A sun lounger rests its foot end on two of these legs, which the buyer bolts on. Measure heights from the ground and distances from the leg's vertical axis. Two frame rails, 20 mm wide and 50 mm high with their tops at 335 mm, butt square against two neighbouring faces 20 mm from the axis; their inner faces lie in line with the axis. A tapped steel block, 40 mm high, 25 wide and 12 thick, is welded into the leg's inner corner, centred at 310 mm, its back 16 mm from the axis along the diagonal. Bolts pull it inward with 5.4 kN in all, towards a brace that is welded between the rails with its back 30 mm from the axis along the diagonal. A 1.5 mm cap closes the top flush with the rails, and a ribbed plug for 40 mm square tube, with a 4 mm flange, forms the foot. The leg carries 880 N down and 220 N sideways at the ground, outdoors. Yearly need: 10,000.

Sideways load governs: 220 N at the ground, 285 mm below the rails, is 63 Nm. In 40 x 40 x 1.5 mm tube that is only about 23 MPa, so the section follows the plug and the rail ends. I use 304 stainless, sawn to 329.5 mm, which leaves 4 mm for the plug's flange below and 1.5 mm for the cap above.

The block needs a flat seat to be welded to, and the weld takes the bolts' pull. I mill the inner corner away, square to the diagonal and 16 mm from the axis, over a height of 41 mm. The cut leaves two wall edges about 2 mm wide, on which the block's back rests, with 0.5 mm to spare above and below it. The window begins 2.6 mm beyond the edge of each rail, so both rail ends still press on whole wall. One straight milling cut makes it, and the same set-up serves every leg.

The part in OpenSCAD (millimetres):

```openscad
// Foot leg, upright. The origin is on its axis, 310 mm above the ground, at the rails' mid-height.

$fn = 96;

FRAME_H = 335;
RAIL_H = 50;
LEG = 40;
TUBE_R = 2.5;
WALL = 1.5;
RAIL_Z = FRAME_H - RAIL_H / 2;
BRACE_AT = 30;
PLUG_T = 4;
CAP_T = 1.5; // lies on the leg's end and is welded all round
BLOCK_T = 12;
WINDOW_L = 41;
DRAW = 2; // the block stands clear of the brace, so that the bolts wedge the leg onto both rail ends
BLOCK_AT = BRACE_AT - DRAW - BLOCK_T;

module rounded_rect(w, h, r) {
    offset(r = r)
        square([w - 2 * r, h - 2 * r], center = true);
}

module tube(w, h, start, end) {
    translate([0, 0, start])
        linear_extrude(height = end - start)
            difference() {
                rounded_rect(w, h, TUBE_R);
                rounded_rect(w - 2 * WALL, h - 2 * WALL, TUBE_R - WALL);
            }
}

bottom = PLUG_T;

// seat of the tapped block
module seat() {
    rotate([0, 0, 45])
        translate([BLOCK_AT + LEG / 2, 0, 0])
            cube([LEG, LEG, WINDOW_L], center = true);
}

module leg() {
    difference() {
        tube(LEG, LEG, bottom - RAIL_Z, RAIL_H / 2 - CAP_T);
        seat();
    }
}

leg();
```
